This arm carries the left front motor of a folding drone and swings 98° on a hinge post. Datum: hinge axis at the arm's top; x to the motor, z up, angles anticlockwise from above.

Hinge: 6 mm post, clipped below z = -13.2; 11 mm collar down to -2. Its stop lug, 20° wide, reaches radius 7.8 and z = -4.8, centred at 208.5° open and 110.5° folded. A sliding 9.3 mm cam has 2.4 mm keys to radius 6.2 at 59.5° and 259.5°; its 9 mm spring sits on z = -11.2.

Motor: axis x = 88, seat z = 0, 28 mm can, 10 mm pilot, three M2 screws on a 16 mm circle, wires 8.4 mm inboard.

Leg: 25.2 mm flange against z = -8.4, 2 mm screws at y = ±9.7.

Three thin wires run from motor to post, and a fourth from the leg. A separate cover closes the underside, screwed at x = 32 and 62, with a lip that is bonded to the channel's walls.

Loads: 3.6 N thrust; 50 N sideways at the motor against either stop; 0.7 N m twist. 20,000 a year.

The wires and the twist settle the section. A channel open below lets wires be laid in by hand, and becomes a stiff box once the cover's lip is bonded to its walls with a toughened epoxy on primed faces. The two screws only hold the cover while the epoxy cures; alone they would leave an open channel, which twists easily. It also moulds without slides: the channel draws downward and the hinge socket upward, along the post's axis.

PA6-GF30 with 1.3 mm walls keeps it light and stiff. The beam narrows from about 14 mm at the hinge to 12 mm before the pod, and its depth falls from 14.8 to 11 mm. The pod is 29 mm across, just over the motor can.

The knuckle is deeper, 20.5 mm, since it holds cam and spring and gives the wires room to turn up into the post. A 118° notch lets the 20° lug travel 98°. Against a stop, 50 N x 88 mm puts about 660 N on the notch's face, some 60 MPa, so this spot needs a test.

Five ribs and two screw bosses in the pod support the leg's flange. The arm is painted after moulding, with the channel's bonded faces and the hinge socket masked: paint would weaken the bond, and the cam's keys have under 0.1 mm of play.

CAD program (FreeCAD, mm):

```python
"""Left front arm."""

import math
import FreeCAD as App
import Part
from FreeCAD import Vector

SIDES = (1, -1)                     # left, right
ROOT_FILLET = 0.3                   # at ribs and bosses; walls meet in a radius of half their thickness
PILOT = 1.6
BOSS = 4.2
FOLD = 98
COLLAR_D = 11
COLLAR_Z = -2
POST_D = 6
LUG_HALF = 10
LUG_Z = -4.8
RIDGE_H = 0.9
RIDGE_R = 4.5
RAMP = 40
OVERRUN = 5                         # the grooves lie this far past the stops, so that the cam presses the arm on them
CAM_D, CAM_T, KEY_W, KEY_R, KEY_H, KEY_ANGLES = 9.3, 2, 2.4, 6.2, 3.6, (-10, -170)
CAM_LIFT = round(RIDGE_R * math.sin(math.radians(OVERRUN)) * math.tan(math.radians(RAMP)), 2)
CAM_Z = COLLAR_Z - 0.1 - CAM_LIFT
JOURNAL_D, SOCKET_D, POST_HOLE, NOTCH_R, NOTCH_Z = COLLAR_D + 0.1, CAM_D + 0.1, POST_D + 0.1, 12.5, LUG_Z - 0.2
KEYWAY_W, KEYWAY_R, KEYWAY_Z = KEY_W + 0.1, 0.75, CAM_Z - KEY_H - RIDGE_H
SPRING_FITTED = 6.8
SEAT_Z = CAM_Z - CAM_T - SPRING_FITTED
KNUCKLE_END = SEAT_Z - 2
ARM_WALL, POD_R, POD_H = 1.3, 14.5, 11
FRONT_LENGTH, FRONT_SWEEP = 88, -28.5
KNUCKLE, ROOT, TIP, BLEND = 8, 7.4, 5.9, 24
BOTTOM = [(-25, -20.5), (8, -20.5), (24, -14.8), (68, -POD_H), (125, -POD_H)]
COVER_SCREWS = (32, 62)
COVER_CUP = 3
FOOT_RECESS, FOOT_T, LEG_SCREW_Y = 0.8, 1.8, 9.7
FOOT_Z = FOOT_RECESS + FOOT_T - POD_H
LEDGE_R, LEDGES = 10.6, (0, 45, -45, 140, -140)      # ribs in the pod that a leg bears on
TUBE_D = 10
MOTOR_SCREWS = [(8 * math.cos(math.radians(a)), 8 * math.sin(math.radians(a))) for a in (0, 120, 240)]
LEAD_AT = (-8.4, 0)
LEAD_HOLE = 3.4

ORIGIN, UP = Vector(0, 0, 0), Vector(0, 0, 1)


def tan(angle):
    return math.tan(math.radians(angle))


def polar(radius, angle):
    return Vector(radius * math.cos(math.radians(angle)), radius * math.sin(math.radians(angle)), 0)


def peg(d, z0, z1, at=(0, 0), draft=0):
    """A round boss or hole, d across at z0, that narrows toward z1."""
    base, height = Vector(at[0], at[1], z0), z1 - z0
    if draft:
        return Part.makeCone(d / 2, d / 2 - height * tan(draft), height, base)
    return Part.makeCylinder(d / 2, height, base)


def rounded(xs, ys, z, radius=0):
    """A rectangle at height z."""
    (x0, x1), (y0, y1) = xs, ys
    centres = [(x0 + radius, y0 + radius, 180), (x1 - radius, y0 + radius, -90),
               (x1 - radius, y1 - radius, 0), (x0 + radius, y1 - radius, 90)]
    arcs = [[Vector(x, y, z) + polar(radius, start + turn) for turn in (0, 45, 90)] for x, y, start in centres]
    edges = []
    for arc, following in zip(arcs, arcs[1:] + arcs[:1]):
        if radius:
            edges.append(Part.Arc(*arc).toShape())
        edges.append(Part.makeLine(arc[2], following[0]))
    return Part.Wire(edges)


def block(xs, ys, z0, z1, radius=0, draft=0):
    """A rib, pad or pocket of that size at z0, that narrows toward z1."""
    (x0, x1), (y0, y1), d = xs, ys, (z1 - z0) * tan(draft)
    ends = [rounded(xs, ys, z0, radius), rounded((x0 + d, x1 - d), (y0 + d, y1 - d), z1, radius and radius - d)]
    return Part.makeLoft(ends, True, True)


def both(size):
    return -size / 2, size / 2


def under(line, radius, reach=30):
    """All that lies under a line of (along, z) corners, right across."""
    points = [Vector(x, -reach, z) for x, z in line]
    edges, last = [], points[0]
    for before, corner, after in zip(points, points[1:], points[2:]):
        a, b = (before - corner).normalize(), (after - corner).normalize()
        half = (math.pi - a.getAngle(b)) / 2
        start, end = corner + a * (radius * math.tan(half)), corner + b * (radius * math.tan(half))
        middle = corner + (a + b).normalize() * (radius / math.cos(half) - radius)
        edges += [Part.makeLine(last, start), Part.Arc(start, middle, end).toShape()]
        last = end
    edges += Part.makePolygon([last, points[-1], Vector(points[-1].x, -reach, -80),
                               Vector(points[0].x, -reach, -80), points[0]]).Edges
    return Part.Face(Part.Wire(edges)).extrude(Vector(0, 2 * reach, 0))


def drafted(low, high):
    """The solid between two outlines of lines and arcs, one an offset of the other."""
    faces = [Part.Face(Part.Wire(low)), Part.Face(Part.Wire(high))]
    for a, b in zip(low, high):
        a0, a1 = a.valueAt(a.FirstParameter), a.valueAt(a.LastParameter)
        b0, b1 = b.valueAt(b.FirstParameter), b.valueAt(b.LastParameter)
        if isinstance(a.Curve, Part.Circle):
            turn = math.degrees(a.LastParameter - a.FirstParameter)
            faces.append(Part.makeLine(a0, b0).revolve(a.Curve.Center, a.Curve.Axis, turn))
        else:
            faces.append(Part.Face(Part.makePolygon([a0, a1, b1, b0, a0])))
    return Part.Solid(Part.Shell(faces))


def inside_corners(shape):
    """The sharp inside edges of a solid."""
    corners = []
    for edge in shape.Edges:
        faces = shape.ancestorsOfType(edge, Part.Face)
        if len(faces) != 2:
            continue
        middle = edge.valueAt((edge.FirstParameter + edge.LastParameter) / 2)
        n0, n1 = [f.normalAt(*f.Surface.parameter(middle)) for f in faces]
        if n0.cross(n1).Length > 0.5 and shape.isInside(middle + (n0 - n1) * 0.01, 1e-6, True):
            corners.append(edge)
    return corners


def facing(face):
    """How far a face looks up, from -1 to 1."""
    u0, u1, v0, v1 = face.ParameterRange
    return face.normalAt((u0 + u1) / 2, (v0 + v1) / 2).z


def edge_loop(shape, way):
    """The edges around all that looks up (1) or down (-1)."""
    return [e for e in shape.Edges
            if sum(facing(f) * way > 0.8 for f in shape.ancestorsOfType(e, Part.Face)) == 1]


def arm_plan(inset, z, knuckle=True):
    """The outline of knuckle, beam and pod at height z."""
    draft = (z + 23) * tan(0.6)
    slope = math.atan2(TIP - ROOT, FRONT_LENGTH)
    along, out = Vector(math.cos(slope), math.sin(slope), 0), Vector(-math.sin(slope), math.cos(slope), 0)
    half = (ROOT - inset) * math.cos(slope) - draft
    knuckle_r, pod_r = KNUCKLE - inset - draft, POD_R - inset - draft
    r0, r1 = 12 + inset + draft, BLEND + inset + draft
    pod = Vector(FRONT_LENGTH, 0, 0)

    # centres of the blends, as seen from knuckle and pod
    c0 = along * math.sqrt((knuckle_r + r0) ** 2 - (half + r0) ** 2) + out * (half + r0)
    rise = half + r1 - pod.dot(out)
    c1 = out * rise - along * math.sqrt((pod_r + r1) ** 2 - rise ** 2)
    way0, way1 = c0 * (1 / c0.Length), c1 * (1 / c1.Length)

    k, m0 = way0 * knuckle_r, c0 - (way0 + out).normalize() * r0
    t0 = c0 - out * r0 if knuckle else out * half
    t1, m1 = pod + c1 - out * r1, pod + c1 - (way1 + out).normalize() * r1
    p = pod + way1 * pod_r

    def at(point, side):
        return Vector(point.x, side * point.y, z)

    def arc(a, b, c):
        return Part.Arc(a, b, c).toShape()

    edges = [
        Part.makeLine(at(t0, -1), at(t1, -1)),
        arc(at(t1, -1), at(m1, -1), at(p, -1)),
        arc(at(p, -1), Vector(FRONT_LENGTH + pod_r, 0, z), at(p, 1)),
        arc(at(p, 1), at(m1, 1), at(t1, 1)),
        Part.makeLine(at(t1, 1), at(t0, 1)),
    ]
    if knuckle:
        edges += [
            arc(at(t0, 1), at(m0, 1), at(k, 1)),
            arc(at(k, 1), Vector(-knuckle_r, 0, z), at(k, -1)),
            arc(at(k, -1), at(m0, -1), at(t0, -1)),
        ]
    else:
        edges.append(Part.makeLine(at(t0, 1), at(t0, -1)))
    return edges


def arm_walls(inset, top, knuckle=True):
    """Knuckle, beam and pod in plan, drafted upward."""
    return drafted(arm_plan(inset, -23, knuckle), arm_plan(inset, top, knuckle))


def arm_bottom(x):
    return next(z0 + (z1 - z0) * (x - x0) / (x1 - x0) for (x0, z0), (x1, z1) in zip(BOTTOM, BOTTOM[1:]) if x <= x1)


def sector(radius, middle, half, z0, z1, draft):
    """A wedge whose two sides open upward by the draft."""
    corner, height = Vector(0, 0, z0), z1 - z0
    start, top, end = [corner + polar(radius, middle + a) for a in (-half, 0, half)]
    wire = Part.Wire([Part.makeLine(corner, start), Part.Arc(start, top, end).toShape(), Part.makeLine(end, corner)])
    back = height * tan(draft) / math.sin(math.radians(half))
    return Part.Face(wire).extrude(polar(back, middle + 180) + Vector(0, 0, height))


def knuckle_room():
    """Journal, keyed socket for cam and spring, and the notch that ends the fold."""
    axis = -FRONT_SWEEP
    journal = peg(JOURNAL_D, CAM_Z, 4)
    room = [peg(SOCKET_D, SEAT_Z, 0, draft=-0.5), peg(POST_HOLE, KNUCKLE_END - 0.4, 0)]
    for angle in KEY_ANGLES:
        keyway = block((2, KEY_R + 0.1), both(KEYWAY_W - 0.03), KEYWAY_Z, 4, KEYWAY_R, -0.5)
        room.append(keyway.rotated(ORIGIN, UP, axis + 90 - FOLD / 2 + angle))
    room.append(sector(NOTCH_R, axis + 180 - FOLD / 2, FOLD / 2 + LUG_HALF, NOTCH_Z, 4, 0.5))
    return journal.multiFuse(room).removeSplitter()


def arm_beam():
    # under the knuckle, for clip and wires
    recess_end = KNUCKLE + 4
    recess = arm_walls(ARM_WALL, KNUCKLE_END).common(Part.makeBox(20 + recess_end, 30, 30, Vector(-20, -15, -24)))
    recess = recess.makeFillet(ROOT_FILLET, [e for e in edge_loop(recess, 1) if e.CenterOfMass.x < recess_end - 0.01])

    # wire channel, open below
    channel = arm_walls(ARM_WALL, -ARM_WALL, knuckle=False)
    channel = channel.cut(peg(2 * KNUCKLE - 1.8, -23, 10, draft=-0.6).rotated(ORIGIN, UP, 180)).removeSplitter()
    corners = [e for e in channel.Edges if e.BoundBox.ZLength > 20 and e.CenterOfMass.x < KNUCKLE]
    channel = channel.makeFillet(ARM_WALL / 2 + 0.05, corners)
    channel = channel.makeFillet(ARM_WALL / 2, edge_loop(channel, 1))

    # bosses and ledges
    inside = [peg(BOSS, arm_bottom(x) + COVER_CUP, 9, (x, 0), -0.5) for x in COVER_SCREWS]
    inside += [peg(4, FOOT_Z, 9, (FRONT_LENGTH, side * LEG_SCREW_Y), -0.5) for side in SIDES]
    for a in LEDGES:
        ledge = block((LEDGE_R, POD_R), both(0.9), FOOT_Z, 9, draft=-0.5)
        inside.append(ledge.rotated(ORIGIN, UP, a).translated(Vector(FRONT_LENGTH, 0, 0)))
    room = arm_walls(ARM_WALL / 2, -ARM_WALL / 2)
    inside = [solid for shape in inside for solid in shape.common(room).Solids]

    part = arm_walls(0, 0).cut(under(BOTTOM, 14)).removeSplitter()
    part = part.makeFillet(1.2, edge_loop(part, 1))
    part = part.makeFillet(0.9, edge_loop(part, -1))
    part = part.cut([channel, recess]).removeSplitter()
    part = part.fuse(inside).removeSplitter().Solids[0]
    part = part.makeFillet(ROOT_FILLET, inside_corners(part))

    holes = []
    for x in COVER_SCREWS:
        holes.append(peg(PILOT + 0.1, arm_bottom(x) + COVER_CUP, arm_bottom(x) + COVER_CUP + 6.5, (x, 0), 0.5))
    for side in SIDES:
        holes.append(peg(PILOT + 0.1, FOOT_Z, -2, (FRONT_LENGTH, side * LEG_SCREW_Y), 0.5))
    for d, (x, y) in [(TUBE_D + 0.15, (0, 0)), (LEAD_HOLE, LEAD_AT), *((2.2, at) for at in MOTOR_SCREWS)]:
        holes.append(peg(d, -ARM_WALL - 0.1, 1, (FRONT_LENGTH + x, y)))
    return part.cut(holes).removeSplitter()


result = arm_beam().cut(knuckle_room()).removeSplitter()
Part.show(result)
```
